- Backs the discharge reed of a helium compressor: it limits how far the reed opens, and how sharply it bends, 57 times a second.
- Datum, in mm: axis of the reed's M4 screw, on top of the reed; x toward the port.
- Reed: spring steel, 0.4 thick, 6 wide, with a round tip of 12 centred at x = 26, over a port of 8.
- The screw has a washer of 8 under its head.
- Room: a pocket 15 wide with round ends, from x = -7.5 to 33.5. A muffler's roof lies 20 above the reed.
- The open valve should throttle the gas no more than the port does.
- It works in helium and oil at 20 bar and up to 110 °C, in a capsule that is welded shut.
- Yearly need: 400.

The reed needs a stop that it can roll onto, because a stop that touched only its tip would let it bend sharply at the root. The retainer is a strip with a curved underside of 102.5 radius. A 0.4 reed wrapped on that sees 206,000 x 0.4 / (2 x 102.5) = 402 MPa, which spring steel can bear.

The curve begins 5 from the screw, so the washer clamps on a flat. It lifts the underside to 2.1 over the port's centre. The gap round the port is then π x 8 x 2.1 = 53 mm², against 50 mm² in the port itself. More lift would only make the reed strike harder.

The strip is 2.5 thick, six times the reed, and hardly gives under it. Plain DC01 is enough for that, laser-cut and curved over a form. It is 9 wide, which backs the reed's full 6 and leaves 3 to each side of the pocket. A 4.3 hole takes the screw. Tumbling removes burrs that could nick the reed.

The model, in FreeCAD:

```python
"""Reed retainer. The reed wraps onto its curve, which limits lift and stress."""

import FreeCAD as App
import Part
from FreeCAD import Vector
from math import cos, radians, sin, tan


def polar(r, angle):
    return Vector(r * cos(radians(angle)), 0, r * sin(radians(angle)))


REED_KNEE = 15
REED_SWING = 11
RETAINER_T = 2.5
RETAINER_R = 100

# The bend starts and ends one setback from the knee of the middle line
setback = (RETAINER_R + RETAINER_T / 2) * tan(radians(REED_SWING / 2))
start = REED_KNEE - setback
center = Vector(start, -4.5, RETAINER_T + RETAINER_R)
straight = polar(15 - setback, REED_SWING)


def bend(r):
    """Start, middle and end of the bend at a radius."""
    return [center + polar(r, a - 90) for a in (0, REED_SWING / 2, REED_SWING)]


# The section of the folded sheet
lower = bend(RETAINER_R + RETAINER_T)
upper = bend(RETAINER_R)
low_end, high_end = Vector(-5, -4.5, 0), Vector(-5, -4.5, RETAINER_T)
low_tip, high_tip = lower[2] + straight, upper[2] + straight
section = Part.Wire([
    Part.LineSegment(low_end, lower[0]).toShape(),
    Part.Arc(*lower).toShape(),
    Part.LineSegment(lower[2], low_tip).toShape(),
    Part.LineSegment(low_tip, high_tip).toShape(),
    Part.LineSegment(high_tip, upper[2]).toShape(),
    Part.Arc(upper[2], upper[1], upper[0]).toShape(),
    Part.LineSegment(upper[0], high_end).toShape(),
    Part.LineSegment(high_end, low_end).toShape(),
])

p = Part.Face(section).extrude(Vector(0, 9, 0))
p = p.cut(Part.makeCylinder(4.3 / 2, RETAINER_T + 2, Vector(0, 0, -1)))

result = p
Part.show(result)
```
